- Job: ties together the loose loops of a warming rack inside a grill, and keeps food from sliding off its sides and back.
- The rack is one 3 mm wire bent to and fro in a flat mat: eight rows, 22 mm apart, the first 36 mm and the last 190 mm behind the firebox's axis. The centres of its return bends lie on a circle of 200 mm radius about that axis.
- Two carriers under the mat, 80 mm to each side of the middle, hold it up; the loops overhang them.
- Food is put on and taken off from the front.
- Room: a wall of 221 mm radius behind; the lid shuts over the rack, 210 mm from the axis at the sides.
- Load: 20 N of food, spread over the rack.
- Hot, greasy air up to about 320 °C; washed often.
- One per grill, 100,000 a year.

Each loop of 3 mm wire sticks out past the carriers and would bend alone. A single wire that crosses them all shares the load between neighbours, so the rim is an arc of 200 mm radius that runs over every return bend.

I lay it on top of the mat, not below, because there it also forms a 5 mm fence. It covers 163° round the back and stops 30 mm behind the axis, just past the first row, so the front stays open for a spatula.

The wire is mild steel, 5 mm thick. Its second moment of area is 30.7 mm⁴ against 4.0 mm⁴ for the mat's wire, which makes it the stiff member. One constant bend is quick to form, and plain crossings suit resistance welding. The rack is chrome plated after welding, so that the welds are covered too.

CAD program (FreeCAD, mm):

```python
"""Rack rim. The origin is the middle of the wire's right end, seen from the front; z is up, and the firebox's axis stands at x = 0, y = 200."""

import math
import FreeCAD as App
import Part
from FreeCAD import Vector

wire_d = 5
rack_y = 36
rack_r = 200
rim_angle = math.degrees(math.asin((rack_y - 6) / rack_r))

wire_end = Part.Face(Part.Wire(Part.makeCircle(wire_d / 2, Vector(0, 0, 0), Vector(1, 0, 0))))
result = wire_end.revolve(Vector(0, rack_r, 0), Vector(0, 0, 1), 180 - 2 * rim_angle)

Part.show(result)
```
